This lever presses an idler wheel against filament and lets a finger release it. Datum: pivot axis; x away from the filament (left, seen from the front), y up, z forward from the gear housing's face.

- Pivot: fixed 2 mm pin.
- Idler: axis (-5.05, -7.5), z 3.6 to 12.6; 10.7 mm across over the 3.2 mm nearest the housing, 8.2 mm elsewhere. It turns on a 3 mm pin, 13.8 long.
- Spring: 7 mm outside, pushing towards the filament at y -7.5, z 7.5, its end at x 1.5; 55 N in work, 73 N at most.
- Swing: -2 to +5 degrees, stopped by the body's walls below y -2.7, z 13 to 15.6. Elsewhere the body's floor is at z 13.
- Body top: y 7.6, with a slot from x -6.9 to 2.9. A 6.8 mm collar stands at x -9.9, up to y 9.1.
- Inside the body: an M3 screw runs along z at (3.5, 3). The filament guide's side stands at x -5.7 above y -1.5, z 7.3 to 13.

A finger must open it with 35 N at most; 60 N must not break it. We need 5,000 a year, without dies.

The finger force sets the length. The tab lies 18 to 26.3 mm above the pivot, against 7.5 mm for the spring, so the worst case is 73 x 7.5 / 18 = 30 N.

The lever is milled from 6061 and anodised. A 25 mm side cutter makes the fork: 9.4 mm wide for the 9 mm wheel, and 1.1 mm deeper over 3.6 mm, where the wheel is larger. This leaves only 1.3 mm between fork and pivot hole, the weak spot under a 60 N shove; that needs a test.

The pivot hole is 2.03 mm, to swing freely. The idler's pin slips through the cheek beside the housing and is pressed into the other, 2.7 mm thick. Both holes are reamed in line.

A pocket 7.4 mm wide and 1.5 mm deep locates the spring. The stem is 5.3 mm thick and passes the body's slot. Above it, the tab reaches back over the housing, 13.8 mm long, to give the finger room.

The model, in CadQuery:

```python
"""Lever.

X and Y run as in the brief, but the pivot is at (9.5, 10); Z runs backward, with the housing's face at -14.5.
"""

from math import radians, tan
import cadquery as cq

SIDE = 35.2
PRESS = 0.02
FLOAT = 0.1
JOINT = -14.5
FILAMENT_X = -0.4
FILAMENT_Z = -26
NIP_Y = 2.5
GROOVE_D, NIP = 8, 1.7  # the teeth sink in until the nip is about 1.6
FEED_CENTRES = GROOVE_D + NIP
IDLER = (FILAMENT_X + FEED_CENTRES / 2, NIP_Y)
PIVOT, PIVOT_D, PIVOT_PLAY = (9.5, 10), 2, 0.03  # an ISO 8734 dowel, slim enough to leave a wall toward the fork
IDLER_PIN_D = 3
IDLER_PIN_PLAY = 0.01
CHEEK_FLOOR = -30.1
LEVER_BACK, LEVER_FRONT, LEVER_KNEE, LEVER_TOP, LEVER_SLOPE = 11, 4.4, 21, 36.3, 15
LEVER_FACE, STEM_Z, TAB_Z, TAB_Y, TAB_R, TAB_CHAMFER = JOINT - 0.2, -20, -6.2, 28, 2.5, 0.4
CHEEK_R, CHEEK_Y, CHEEK_Z, HUB_Y, HUB_Z, WAIST_R = 3.2, 6.5, CHEEK_FLOOR + FLOAT, 13.5, -27, 5
HEEL_X, HEEL_R, FOOT_SLOPE = 12.5, 1, 12
TOE = (IDLER[0] - CHEEK_R, NIP_Y - CHEEK_R * tan(radians(45 - FOOT_SLOPE / 2)))
HEEL = (HEEL_X, TOE[1] - (HEEL_X - TOE[0]) * tan(radians(FOOT_SLOPE)))
FORK_D, FORK_BAND, FORK_GEAR = 25, (-3.4, 1), (-2.3, 1)  # side cutter and its two centres
SPRING_SEAT = 7.4
SPRING_Z = -22
SPRING_FROM = 11
FEED_L = 9
BAND_W = 2.2
COUPLING_W = 3.2
FEED_Z = FILAMENT_Z - BAND_W / 2
FORK_FROM, FORK_Z, FORK_STEP = FEED_Z - 0.2, FEED_Z + FEED_L + 0.2, COUPLING_W + 0.4


def corner(point):
    return cq.selectors.NearestToPointSelector(point)


crest = LEVER_FRONT + (LEVER_TOP - LEVER_KNEE) * tan(radians(LEVER_SLOPE))
nose, throat, nape = (TOE[0], NIP_Y + 1.4), (LEVER_FRONT, CHEEK_Y + 0.5), (LEVER_BACK, HUB_Y - 0.7)
side = (
    cq.Sketch()
    .polygon([TOE, HEEL, (HEEL_X, PIVOT[1] - 0.7), nape, (LEVER_BACK, LEVER_TOP), (crest, LEVER_TOP),
              (LEVER_FRONT, LEVER_KNEE), throat, nose, TOE])
    .vertices(corner(TOE) + corner(nose)).fillet(CHEEK_R).reset()
    .vertices(corner(throat) + corner(nape)).fillet(WAIST_R).reset()
    .vertices(corner(HEEL)).fillet(HEEL_R).reset()
)
hook = (
    cq.Sketch()
    .polygon([(CHEEK_Z, HEEL[1]), (LEVER_FACE, HEEL[1]), (LEVER_FACE, TAB_Y), (TAB_Z, TAB_Y), (TAB_Z, LEVER_TOP), (STEM_Z, LEVER_TOP),
              (STEM_Z, HUB_Y), (HUB_Z, HUB_Y), (HUB_Z, CHEEK_Y), (CHEEK_Z, CHEEK_Y), (CHEEK_Z, HEEL[1])])
    .vertices(corner((TAB_Z, TAB_Y)) + corner((TAB_Z, LEVER_TOP)) + corner((STEM_Z, LEVER_TOP))).fillet(TAB_R).reset()
)
lever = (
    cq.Workplane("XY", origin=(0, 0, CHEEK_Z))
    .placeSketch(side)
    .extrude(TAB_Z - CHEEK_Z)
    .intersect(cq.Workplane("ZY").placeSketch(hook).extrude(SIDE, both=True))
)
slope = cq.selectors.ParallelDirSelector(cq.Vector(-1, tan(radians(LEVER_SLOPE)), 0))
lever = lever.faces(slope).edges().filter(lambda edge: edge.Center().y > LEVER_KNEE + 1).chamfer(TAB_CHAMFER)

# Fork for the idler
lever = lever.cut(
    cq.Workplane("XY", origin=(*FORK_BAND, FORK_FROM)).circle(FORK_D / 2).extrude(FORK_Z - FORK_FROM)
).cut(
    cq.Workplane("XY", origin=(*FORK_GEAR, FORK_Z - FORK_STEP)).circle(FORK_D / 2).extrude(FORK_STEP)
)

lever = (
    lever.copyWorkplane(cq.Workplane("XY"))
    .pushPoints([PIVOT])
    .hole(PIVOT_D + PIVOT_PLAY)
    # the pin slips through the cheek beside the housing and is pressed into the other, flush with its outer face
    .pushPoints([IDLER])
    .cboreHole(IDLER_PIN_D - PRESS, IDLER_PIN_D + IDLER_PIN_PLAY, -FORK_FROM)
    .copyWorkplane(cq.Workplane("YZ", origin=(HEEL_X, NIP_Y, SPRING_Z)))
    .pushPoints([(0, 0)])
    .hole(SPRING_SEAT, HEEL_X - SPRING_FROM)
)

result = lever
```
